A satellite antenna with a compass stands on a thin rod behind a drone's dome. This part holds the rod's lower end. If it turns, the compass heading is wrong.

- Below: a flat plate, 2.5 mm thick and 24 mm wide at this place, with a hole for an M4 screw from underneath. A 1.6 mm hole lies 7.5 mm forward of the screw.
- Above: an upright rod of 5 mm, on the screw's axis, glued in. It has a 1.5 mm cross hole 6 mm from its end, square to the fore-and-aft line.
- The antenna weighs 35 g and sits 168 mm above the plate.
- Spring pins of 1.5 x 10 mm are available.
- Vibration, spray and rinse water; 200 a year.

Everything but two pin holes is round about one axis, so the foot is turned from 6061 bar and anodised.

A 20 mm flange, 3 mm thick, spreads the rod's sway on the plate and stays inside its 24 mm width. A cone leads up to a 10 mm stem. The whole foot is 30 mm high.

The rod's socket is 5.1 mm wide, which leaves a film for the glue, and 14 mm deep, nearly three rod diameters. An M4 thread, 8 mm deep, comes from below. Solid metal remains between the two holes, so the screw can't push the rod out.

A single screw and a glue joint could both turn, so each gets a pin. One 1.5 mm hole goes through the flange 7.5 mm forward and locks the foot to the plate. The other crosses the stem at 22 mm and locks the rod.

The part in OpenSCAD (millimetres):

```openscad
// Mast foot.

$fn = 96;
eps = 0.01;

PITCH = 0.7;  // M4
LEAD_IN = 0.4;
MAST_D = 5;
FOOT_D = 20;
FOOT_T = 3;
FOOT_STEM_D = 10;
FOOT_H = 30;
FOOT_TAP = 8;
MAST_SOCKET = 14;
MAST_PIN_D = 1.5;
MAST_PIN_IN = 6;
FOOT_PIN_Y = -7.5;

// A hole from the origin, along z.
module drill(d, depth) {
    translate([0, 0, -eps])
        cylinder(d = d, h = depth + eps);
}

// A blind thread, with four pitches of core hole beyond it.
module tap(d, depth) {
    drill(d, depth);
    drill(d - PITCH, depth + 4 * PITCH);
}

MAST_FOOT_OUTLINE = [
    [FOOT_D / 2, 0],
    [FOOT_D / 2, FOOT_T],
    [FOOT_STEM_D / 2, FOOT_T + 3],
    [FOOT_STEM_D / 2, FOOT_H - LEAD_IN],
    [FOOT_STEM_D / 2 - LEAD_IN, FOOT_H]
];
MAST_BORE = MAST_D + 0.1;
FOOT_PIN_Z = FOOT_H - MAST_SOCKET + MAST_PIN_IN;

module foot() {
    difference() {
        rotate_extrude()
            polygon(concat([[0, 0]], MAST_FOOT_OUTLINE, [[0, FOOT_H]]));
        translate([0, 0, FOOT_H])
            rotate([180, 0, 0])
                drill(MAST_BORE, MAST_SOCKET);
        tap(4, FOOT_TAP);
        translate([0, FOOT_PIN_Y, 0])
            drill(MAST_PIN_D, 2 * FOOT_T);
        translate([-FOOT_D / 2, 0, FOOT_PIN_Z])
            rotate([0, 90, 0])
                drill(MAST_PIN_D, FOOT_D);
    }
}

foot();
```
